- Receives one hand knob of a boat's hatch lid and sets how far the lid comes down.
- Datum: top face of the hatch rim, z = 0, z up, on the knob's axis.
- Below: a 10.5 mm hole down to z = -3.5, then a metal frame threaded M10 x 1 to z = -6.5. Open space follows.
- Above: the lid's metal ring must stop at z = +3.0. An EPDM sponge gasket's edge runs 6.5 mm from the axis.
- Knob: M6 stud of stainless 316. With the lid shut, its thread lies from z = -12.9 to -5.9, with a 4.5 mm neck above. When unscrewed, the thread must be free of this part before its upper end rises to z = +3.
- Load: about 1,700 N of clamping, from 2 N m by hand.
- Rain and salt water stand on the rim; none may pass into the boat.
- 1,200 a year.

One turned piece does three jobs: nut, stop and plug.

- **Stop.** A collar 13 mm across and 3 mm high meets the lid's ring. It fills the space up to the gasket's edge. Its face around the 6.5 mm mouth is about 100 mm², so 1,700 N gives 17 MPa.
- **Nut.** The M6 thread starts 8.5 mm below the collar's face. The stud's whole 7 mm of thread engages when shut. It comes free after a rise of 7.4 mm and then hangs in the plain mouth, before its top reaches the lid's ring at 8.9 mm.
- **Plug.** The hole is blind. The drill's point leaves 1.5 mm of metal in a bush 23 mm long. Round the outside, the M10 thread alone would let water through, so collar and thread are bedded in adhesive sealant.

Outside, the M10 x 1 thread runs well past the frame, which leaves room for a jam nut. Stainless 316 suits standing salt water. But the knob's stud is of the same steel, and in daily use the two can gall and seize, so the M6 thread needs PTFE-filled silicone grease at assembly and again whenever it runs dry. Grease based on mineral oil would swell the EPDM gasket beside the collar. Everything is round, so it is turned, drilled and tapped from bar.

CAD program (CadQuery, mm):

```python
"""Hatch bush. A blind nut for a knob; its collar is the lid's hard stop, and the knob's thread comes free in its mouth."""

import cadquery as cq

GASKET_SQUEEZED = 3
BUSH_D, BUSH_THREAD, BUSH_LENGTH, BUSH_MOUTH, BUSH_TAPPED, BUSH_DRILLED = 13, 10, 20, (6.5, 8.5), 17.5, 20


def turned(*profile):
    """The solid that a closed profile of (diameter, z) sweeps about z."""
    return cq.Workplane("XZ").polyline([(d / 2, z) for d, z in profile]).close().revolve(360, (0, 0), (0, 1))


def tapped_hole(size, core, tapped, drilled):
    """A blind tapped hole from z = 0 down, with the drill's point."""
    return turned((0, 1), (size, 1), (size, -tapped), (core, -tapped), (core, -drilled), (0, -drilled - 0.3 * core))


BUSH = [(BUSH_THREAD - 1.6, -BUSH_LENGTH), (BUSH_THREAD, 0.8 - BUSH_LENGTH), (BUSH_THREAD, 0), (BUSH_D, 0), (BUSH_D, GASKET_SQUEEZED)]

result = (
    turned((0, -BUSH_LENGTH), *BUSH, (0, GASKET_SQUEEZED))
    .cut(tapped_hole(6, 5, BUSH_TAPPED, BUSH_DRILLED).translate((0, 0, GASKET_SQUEEZED)))
    .faces(">Z")
    .workplane(origin=(0, 0, GASKET_SQUEEZED))
    .hole(*BUSH_MOUTH)
)
```
